This is the upper half of a pluggable transceiver's body (200,000 a year), 18.35 mm wide, closing on the lower half at z = 4.6, with a host heat sink riding on its top at z = 8.5; x starts at the nose tip. The cage needs a stop face at x = 4.2, 1.4 deep, a 1.5 wide key slot running back to x = 20.9, and shoulders for its side flaps at x = 33.8, which share a 125 N cable pull from a hexagon flange (7 across flats, 1.4 thick, from x = 61.8); beyond x = 53.7 the top may rise to z = 12. Inside, it locates a 1.0 board with its top at z = 3.25, pushed upwards by a soft pad and notched 3.5 wide at x = 25.2, y = ±5.6, cools it through two 1.0 thick pads (7 x 2.8 at x = 30.8, y = ±4.8), backs two 2.2 diameter springs at x = 64.1, y = ±7.2, z = 4.8 (4 N each), and stops a release bar at x = 61, above z = 10.35. That bar is moulded on a latch slider, whose 0.5 thick arms, 5.6 high about z = 4.4, lie along both flanks, dip 0.9 behind the shoulders and slide back 2 to lift the flaps. The hexagon and the cable are centred on the joint plane, and so is the cable's boot, held by a flange 8.6 in diameter and 1.6 thick from x = 69.6. Screws come up through the lower half at x = 25.2, y = ±5.6 (M1.6) and at x = 68, y = ±6.2 (M2).

The heat sink, cage contact and volume point to a metal casting: zinc, nickel plated, cored from the joint face so that it needs no slides.

- Six pegs end at z = 3.25, and the board is pressed up against them.
- Two bosses, 3.2 at the tip, stand in the board's notches. They run down to z = 2.15, past the board, so they can touch the lower half and carry heat. Their M1.6 holes are drilled and tapped after casting, and two M2 threads hold the rear.
- Pedestals reach down to z = 4.0, leaving 0.75 for each 1.0 pad.
- The roof is about 0.8 thick, with extra metal left under the key slot.
- The rear rises to z = 11.8. Its step at x = 61 stops the release bar.
- Each spring bears on a seat 1.0 thick.
- The flaps' shoulders end in 30° chamfers, so that a lifted flap rides off.

CAD program (CadQuery, mm):

```python
"""Upper shell. Die-cast cover: stop face, key slot and ramp; under its heat-sink face, two heat pedestals and the front screws' bosses."""

import math
import cadquery as cq

WIDTH, HEIGHT = 18.35, 8.5
HALF = WIDTH / 2
STOP_X, STOP_DEPTH, NOSE_RAIL, NOSE_SLOPE = 4.2, 1.4, 0.9, 9.5
KEY_END, KEY_W = STOP_X + 16.7, 1.5
SIGHT_X, SIGHT_Y, SIGHT = 3.1, 6, 1.7  # two windows over the card's edge
LATCH_X = STOP_X + 29.6  # the shoulders that the cage's flaps bear on
LEAD_OUT, LEAD_ANGLE = 0.4, 30  # a chamfer on each shoulder, which a lifted flap rides off
CARD_Z = 2.25
CARD_T = 1.0
MOUTH_X, MOUTH_Z = 8.5, 6
LENGTH, TOP = 72.7, 11.8
SEAM = 4.6
RAMP_X, CREST_X, BAR_X, BRIDGE_X = 53.7, 59, 61, 62.7
DRAFT, CORE_DRAFT, EDGE_R, ROOM_R = 1, 3, 0.4, 0.8
PLAY, RUN, CLEAR, PAST = 0.1, 0.15, 0.3, 1  # gaps a side: at rest, sliding, and where nothing may touch; how far a cut runs out
WALL = 0.8
THICK_WALL = 1
BULKHEAD = 1.2
RAMP_CORE_X, RAMP_CORE_Y, RAMP_CORE_Z = (56.5, 59.8), 3.8, 9.2
FRONT_Y, MID_Y, REAR_Y, ROOM_END = 7.4, 6.5, 4.4, 60.4  # half widths of the room inside
WALL_LINE = [(MOUTH_X + BULKHEAD, FRONT_Y), (29, FRONT_Y), (30.5, MID_Y), (50.5, MID_Y), (53.5, REAR_Y), (ROOM_END, REAR_Y)]
LEDGES, LEDGE_L, LEDGE_W, LEDGE_Z = [(13, FRONT_Y), (43.5, MID_Y)], 2, 0.9, CARD_Z - PLAY
PEGS = [*LEDGES, (35.4, MID_Y)]  # the last two pairs stand close beside the optics, so that the pads don't bow the board
SCREW_X = 68
SCREW_Y = 6.2
SCREW_D = 2
BOSS_X = 25.2
BOSS_Y = 5.6
BOSS_D = 3.2
NOTCH_D = 3.5
PAN_D = 1.6
PAN_DRILL = 1.25
PAN_THREAD_Z = 6
PAN_DRILL_Z = 6.6
PAD_GAP = 0.75
TOP_PAD_X, TOP_PAD_Y, TOP_PAD_L, TOP_PAD_W = 30.8, 4.8, 7, 2.8  # on the board, at each side of the signal pairs
SHEET = 0.5
STROKE = 2
ARM_Z, ARM_H, FINGER_H = 4.4, 5.6, 2
TIP_X = 31.7
DIP_X = 35.9
JOG_X = 40
DIP = 0.9
ARM_Y = HALF - PLAY - SHEET / 2
INNER_Y = ARM_Y - SHEET / 2
CHANNEL_Y = INNER_Y - RUN
LUG_X = 55.6
LUG_SLOT = 0.6
SPRING_Y = 7.2
SPRING_Z = 4.8
SPRING_D = 2.2
SPRING_L = 8.5
SPRING_END, POCKET_Y = LUG_X + SPRING_L, SPRING_Y - SPRING_D / 2 - RUN
STRAP_T = 0.8
SEAT_Z = TOP - SHEET - STRAP_T - RUN
FLANGE_X = 61.8
FLANGE_T = 1.4
FLANGE_AF = 7
SADDLE_D = 5.6
RING_X = 65.6
CHAMBER_Y, RIB_T, REAR_WALL, GROOVE_DRAFT = 4, 1.3, 1.4, 6
BOOT_X = 69.6
BOOT_FLANGE = 8.6
BOOT_NECK = 6
BOARD_TOP = CARD_Z + CARD_T


def lean(height, angle=DRAFT):
    return height * math.tan(math.radians(angle))


def both_sides(half):
    """A closed outline from its half at +y."""
    return [*half, *[(x, -y) for x, y in reversed(half)]]


def rect(x0, x1, y0, y1):
    return [(x0, y0), (x1, y0), (x1, y1), (x0, y1)]


def around(x, y, length, width):
    return rect(x - length / 2, x + length / 2, y - width / 2, y + width / 2)


def prism(outline, plane="XZ", reach=HALF + PAST):
    """An outline drawn out to both sides of its plane."""
    return cq.Workplane(plane).polyline(outline).close().extrude(reach, both=True)


def drafted(outline, z0, z1, draft=DRAFT, radius=0, floor=0):
    """An outline at z0, drawn to z1 and narrowing on the way; radius rounds its corners, floor the edges at z1."""
    start = cq.Wire.makePolygon([(x, y, z0) for x, y in outline], close=True)
    if radius:
        start = start.fillet2D(radius, start.Vertices())
    end = start.offset2D(-lean(abs(z1 - z0), draft), "intersection")[0].translate(cq.Vector(0, 0, z1 - z0))
    solid = cq.Workplane(obj=cq.Solid.makeLoft([start, end], True))
    if floor:
        solid = solid.edges(">Z" if z1 > z0 else "<Z").fillet(floor)
    return solid


def pair(solid):
    return cq.Workplane().add(solid).add(solid.mirror("XZ"))


def upright(x, y, *steps):
    """A round body of steps (z, diameter), standing at x, y and at x, -y."""
    profile = [(0, steps[0][0]), *[(d / 2, z) for z, d in steps], (0, steps[-1][0])]
    return pair(cq.Workplane("YZ", origin=(x, y, 0)).polyline(profile).close().revolve(360, (0, 0, 0), (0, 1, 0)))


def shell_blank(profile):
    """A side view across the plug's width; the flanks lean in from the seam."""
    flank = [(HALF - lean(TOP), SEAM - TOP), (HALF, SEAM), (HALF - lean(TOP), SEAM + TOP)]
    blank = prism(profile).intersect(prism(both_sides(flank_to_outline(flank)), "YZ", 2 * LENGTH)) if False else prism(profile).intersect(
        prism([*flank, *[(-y, z) for y, z in reversed(flank)]], "YZ", 2 * LENGTH))
    return blank.edges().filter(
        lambda e: abs(e.tangentAt(0.5).x) > 0.5 and e.Center().z > HEIGHT - 1 and abs(e.Center().z - SEAT_Z) > 0.01
    ).fillet(EDGE_R)


def shared_hollows():
    """Part of what the core leaves: latch channels, spring pockets, crimp groove and cable exit."""
    level = ARM_Z + ARM_H / 2 + RUN
    floor, run, out = CHANNEL_Y - DIP, STROKE + CLEAR, HALF + PAST
    shoulder = [(LATCH_X - lean(LEAD_OUT + PAST, 90 - LEAD_ANGLE), out), (LATCH_X, HALF - LEAD_OUT), (LATCH_X, floor)]
    channel = drafted([*shoulder, (DIP_X + run, floor), (JOG_X + run, CHANNEL_Y), (BRIDGE_X, CHANNEL_Y), (BRIDGE_X, out)], SEAM, level)
    finger = drafted(rect(TIP_X - CLEAR, LATCH_X + PAST, floor, out), SEAM, ARM_Z + FINGER_H / 2 + RUN)
    pocket = drafted(rect(LUG_X - SHEET - LUG_SLOT, SPRING_END, POCKET_Y, out), SEAM, SPRING_Z + SPRING_D / 2 + RUN)
    deep = FLANGE_AF / 2 + PLAY
    groove = (
        cq.Workplane("XY", origin=(FLANGE_X + FLANGE_T / 2, 0, SEAM))
        .rect(FLANGE_T + 2 * PLAY + 2 * lean(deep, GROOVE_DRAFT), 4 * deep / math.sqrt(3))
        .workplane(offset=deep)
        .rect(FLANGE_T + 2 * PLAY, 2 * deep / math.sqrt(3))
        .loft(ruled=True)
    )
    rib, wall, rim = BOOT_X - PLAY, LENGTH - REAR_WALL, BOOT_FLANGE / 2 + PLAY  # the boot's flange lies between a rib and the rear wall
    chamber = drafted(rect(RING_X, rib - RIB_T, -CHAMBER_Y, CHAMBER_Y), SEAM, SEAT_Z - THICK_WALL, CORE_DRAFT, ROOM_R, EDGE_R)
    saddle = (
        cq.Workplane("XY", origin=(0, 0, SEAM))
        .polyline([(ROOM_END - PAST, 0), (ROOM_END - PAST, SADDLE_D / 2), (rib - PLAY, SADDLE_D / 2), (rib, rim), (wall, rim),
                   (wall + PLAY, BOOT_NECK / 2), (LENGTH + PAST, BOOT_NECK / 2), (LENGTH + PAST, 0)])
        .close()
        .revolve(360, (0, 0, 0), (1, 0, 0))
    )
    return cq.Workplane().add(pair(channel)).add(pair(finger)).add(pair(pocket)).add(groove).add(chamber).add(saddle)


def pedestal_outline(front, grow=0):
    """A heat pedestal of the upper shell: over a top pad, and on to the screw's boss."""
    return rect(front, TOP_PAD_X + TOP_PAD_L / 2 + CLEAR + grow / 2, TOP_PAD_Y - TOP_PAD_W / 2 - RUN - grow, HALF if grow else MID_Y - RUN)


def upper_hollows():
    """All that the core leaves in the upper shell."""
    rail, roof = HALF - NOSE_RAIL, HEIGHT - WALL
    room = (
        drafted(both_sides(WALL_LINE), SEAM, roof, CORE_DRAFT, ROOM_R)
        .cut(pair(drafted(pedestal_outline(BOSS_X - NOTCH_D / 2 - CLEAR, CLEAR), roof, SEAM, CORE_DRAFT, ROOM_R)))
        .edges(">Z").fillet(EDGE_R)
        .union(drafted(rect(*RAMP_CORE_X, -RAMP_CORE_Y, RAMP_CORE_Y), roof, RAMP_CORE_Z, CORE_DRAFT, ROOM_R, EDGE_R))  # cores the ramp
        .cut(drafted(rect(MOUTH_X, KEY_END + THICK_WALL, rail - KEY_W - THICK_WALL, rail), roof, HEIGHT - STOP_DEPTH - WALL, CORE_DRAFT, ROOM_R, EDGE_R))  # metal under the key slot
    )
    for x, y in PEGS:  # ribs for the pegs
        room = room.cut(pair(drafted(around(x, y, LEDGE_L + 2 * EDGE_R, 2 * (LEDGE_W + CLEAR)), roof, SEAM, CORE_DRAFT, EDGE_R)))
    mouth = (
        prism([(-PAST, MOUTH_Z), (MOUTH_X - lean(MOUTH_Z - SEAM), MOUTH_Z), (MOUTH_X, SEAM), (-PAST, SEAM)])
        .faces(">Z").edges(">X").fillet(EDGE_R)
    )
    return shared_hollows().add(room).add(mouth)


profile = [(0, SEAM), (LENGTH, SEAM), (LENGTH - lean(SEAT_Z - SEAM), SEAT_Z), (BAR_X, SEAT_Z), (BAR_X, TOP), (CREST_X, TOP), (RAMP_X, HEIGHT), (STOP_X, HEIGHT),
           (0, HEIGHT - lean(STOP_X, NOSE_SLOPE))]
rail, floor, guide = HALF - NOSE_RAIL, HEIGHT - STOP_DEPTH, FRONT_Y - CLEAR
shell = (
    shell_blank(profile)
    .cut(upper_hollows())
    .union(drafted(rect(MOUTH_X, MOUTH_X + BULKHEAD, -guide - RUN, guide + RUN), SEAM, BOARD_TOP + CLEAR, CORE_DRAFT))  # bulkhead over the card
    .cut(pair(drafted(rect(BRIDGE_X - SHEET - PLAY, LENGTH + PAST, CHANNEL_Y - lean(SEAT_Z - SEAM), HALF + PAST), SEAT_Z, SEAM)))  # room for the slider's cheeks
)
for x, y in PEGS:  # pegs, against which the large thermal pad lifts the board
    shell = shell.union(pair(drafted(rect(x - LEDGE_L / 2, x + LEDGE_L / 2, y - LEDGE_W - PLAY, y - 2 * PLAY), SEAM, BOARD_TOP, CORE_DRAFT)))
shell = (
    shell.union(pair(drafted(pedestal_outline(BOSS_X), SEAM, BOARD_TOP + PAD_GAP, CORE_DRAFT)))
    .union(upright(BOSS_X, BOSS_Y, (LEDGE_Z, BOSS_D), (SEAM, BOSS_D + 2 * lean(SEAM - LEDGE_Z, CORE_DRAFT))))
    .union(pair(drafted(rect(SPRING_END, SPRING_END + THICK_WALL, POCKET_Y + PLAY, CHANNEL_Y - PLAY), SEAM, SPRING_Z - SPRING_D / 2)))  # the springs' rear seats
    .cut(drafted([(-PAST, -rail), (STOP_X, -rail), (STOP_X, rail - KEY_W), (KEY_END, rail - KEY_W), (KEY_END, rail), (-PAST, rail)], HEIGHT, floor))  # stop recess and key slot
    .cut(pair(drafted(around(SIGHT_X, SIGHT_Y, SIGHT, SIGHT), floor, MOUTH_Z, CORE_DRAFT, EDGE_R)))
    .cut(upright(SCREW_X, SCREW_Y, (SEAT_Z, SCREW_D), (SEAM, SCREW_D)))
    .cut(upright(BOSS_X, BOSS_Y, (LEDGE_Z, PAN_D), (PAN_THREAD_Z, PAN_D), (PAN_THREAD_Z, PAN_DRILL), (PAN_DRILL_Z, PAN_DRILL)))
)

result = shell
```
